Three drawers close one above the other in a workbench cabinet, and each needs a visible front panel. Datum: the middle of the sill's upper edge, on the cabinet's face.

- The opening is 458 mm wide and 387 mm high, and drawers repeat every 128 mm in height.
- The drawer body behind is 431.5 mm wide and stands from 13 to 125 mm above the sill. Its flat end lies 1 mm behind the cabinet's face.
- The panel must hide the slides beside the body. Their ends are 19 mm behind the face.
- A grip is held by two 4 mm rivets, 240 mm apart and 100.5 mm above the sill, which also pass through the body's end. A tug may reach 300 N.
- Fronts must not rub on each other or on the frame.
- Dry rooms.
- 3,000 a year.

A shallow pan in 1 mm DC01 looks solid from outside and is stiff enough for its size. It is laser-cut, folded on all four sides and powder coated with the drawer.

The face is 452 x 125 mm. That leaves 3 mm at each side of the opening and 3 mm between fronts, enough for paint and for the scatter of welded parts. It reaches 10.25 mm past the body on each side and so covers the slides, but for the 3 mm gap.

The walls are 18 mm deep and end 1 mm in front of the slides. They surround the body, whose end lies flat against the panel's inner face for spot welding.

The two grip holes are 4.3 mm before coating. As the rivets go through panel and body together, a tug on the grip doesn't have to pass through the spot welds.

The part in CadQuery (millimetres):

```python
"""Drawer front. The origin is the middle of its outer face, 65.5 above the sill for the lowest drawer; y is up, z points into the cabinet."""

import cadquery as cq

BOX_W = 500
BOX_H = 455
THIN = 1
FLOOR_H = 18
HEADER_H = 49
UPRIGHT_DEEP = 20
INNER_W, ROOF_Z = BOX_W - 2 * THIN, BOX_H - THIN
OPEN_W, OPEN_H = INNER_W - 2 * UPRIGHT_DEEP, ROOF_Z - HEADER_H - FLOOR_H
RIVET_HOLE = 4.3
DRAWERS, GAP, FRONT_DEEP = 3, 3, 18
GRIP_PITCH = 240
GRIP_Z = 35
PITCH = (OPEN_H - GAP) / DRAWERS
FRONT_W = OPEN_W - 2 * GAP
FRONT_H = PITCH - GAP


def channel(width, length, depth, t):
    """U of folded sheet on z = 0, by its outside sizes, running along y."""
    outer = (
        cq.Workplane("XY")
        .box(width, length, depth, centered=(True, True, False))
        .edges("|Y and <Z")
        .fillet(2 * t)
    )
    inner = (
        cq.Workplane("XY", origin=(0, 0, t))
        .box(width - 2 * t, length, depth, centered=(True, True, False))
        .edges("|Y and <Z")
        .fillet(t)
    )
    return outer.cut(inner)


def tray(width, length, depth, t=THIN):
    """Pan of folded sheet on z = 0."""
    sides = channel(width, length - 4 * t, depth, t)
    ends = channel(length, width - 4 * t, depth, t).rotate((0, 0, 0), (0, 0, 1), 90)
    return sides.union(ends)


rivet_holes = (
    cq.Workplane("XY")
    .center(0, GRIP_Z)
    .rarray(GRIP_PITCH, 1, 2, 1)
    .circle(RIVET_HOLE / 2)
    .extrude(THIN)
)

front = tray(FRONT_W, FRONT_H, FRONT_DEEP).cut(rivet_holes)

result = front
```
